- The end of a toy dart that may hit a person or furniture, for children of three and over.
- Datum: a plane across the dart's shaft, 75 mm from its tail. The tip lies ahead of it.
- Shaft: polypropylene, 3.5 mm across, ending 9 mm ahead of the datum. From 3.3 to 5.5 mm it is necked to 2.4 mm.
- Three darts stand side by side in the launcher, 17.3 mm apart.
- Impact: 39 mJ at about 7 m/s.
- A child may pull at the tip with 67 N, and it must not come off.
- No edge or nose sharper than a 2 mm radius at the front.
- 150,000 a year.

A tip that comes off is a choking hazard, so its hold matters most. I mould TPE directly over the shaft. It fills the neck and locks there, and a grade made for polypropylene also bonds to it. Over roughly 80 mm² of contact, 67 N makes about 0.8 MPa. That needs a pull test.

The tip is 15 mm long, so 6 mm of soft material lies ahead of the shaft's end. If half of that gives way on impact, the mean force is 39 mJ / 3 mm = 13 N.

It is 7.6 mm across, which leaves about 2 mm of TPE round the shaft and nearly 10 mm between neighbouring darts. The nose is a half ball of 3.8 mm radius, well above the limit. Toward the rear the tip narrows to 5 mm.

The model, in CadQuery:

```python
"""Dart tip."""

import math
import cadquery as cq

BLOCK_FLOOR = 64
CATCH_LIP = 67.4
PLUNGER_TRAVEL = 19
DART_D, DART_NECK, DART_LENGTH, DART_HEAD_D, DART_HEAD = 3.5, 2.3, 90, 7.6, 15
DART_TAIL, DART_SHANK = BLOCK_FLOOR - PLUNGER_TRAVEL, DART_LENGTH - DART_HEAD


def dart_core():
    """Along +X from its tail: a cone that lifts the catch, the catch's groove, and a neck that keys the tip."""
    r, groove, head = DART_D / 2, CATCH_LIP - DART_TAIL, DART_SHANK
    return (
        cq.Workplane("XY")
        .polyline([
            (0, 0), (0, 0.9), (2.5, r), (groove, r),
            (groove, DART_NECK / 2), (groove + 1.7, DART_NECK / 2), (groove + 2.6, r),
            (head + 3, r), (head + 3.3, 1.2), (head + 5.5, 1.2), (head + 5.8, r),
            (head + 8, r), (head + 9, 1.2), (head + 9, 0),
        ])
        .close()
        .revolve(360, (0, 0, 0), (1, 0, 0))
    )


def make_dart_tip():
    """From its rear face."""
    r = DART_HEAD_D / 2
    mid = r * math.sqrt(0.5)
    return (
        cq.Workplane("XY")
        .lineTo(0, r - 1.3)
        .lineTo(2.5, r - 0.2)
        .lineTo(DART_HEAD - r, r)
        .threePointArc((DART_HEAD - r + mid, mid), (DART_HEAD, 0))
        .close()
        .revolve(360, (0, 0, 0), (1, 0, 0))
        .cut(dart_core().translate((-DART_SHANK, 0, 0)))
    )


result = make_dart_tip()
```
